Inside a closed 1U power unit at 230/400 V, branch wires hang loose over a steel floor, and something must keep a chafed wire or a stray strand from touching it. Measured from the floor's centre line and the unit's front face, mains parts outside the outlets lie over x -196 to 182 mm and y 25 to 228 mm; screw collars 4.2 mm across stand up from the floor at y 9 and at x ±209.5, and the rear wall begins at y 252.8. The lowest parts over that area hang 1.6 mm above the floor, the air inside may reach about 60 °C, and 4,000 are needed a year.

Only 1.6 mm is free under the lowest parts, so this is a film. I take self-extinguishing polycarbonate, 0.5 mm thick, which is tough against wire ends and has ample margin at 60 °C. It leaves 1.1 mm of air above.

At 400 x 210 mm, centred 130 mm behind the front, it reaches from y 25 to 235 and covers everything live outside the outlets. It also ends short of every screw collar, so it needs no holes and lies flat. A self-adhesive back holds it.

A steel-rule die cuts it; that tool is cheap enough for 4,000 a year. The corners are rounded to 5 mm, which suits the bent rule and gives the film no sharp corner to lift by.

The part in OpenSCAD (millimetres):

```openscad
// Liner. The origin is its centre, on the floor's centre line and 130 mm behind the unit's front face; z = 0 lies on the floor.

$fn = 96;

LINER = [400, 210];
LINER_T = 0.5;
LINER_R = 5;

linear_extrude(LINER_T)
    offset(r = LINER_R)
        offset(delta = -LINER_R)
            square(LINER, center = true);
```
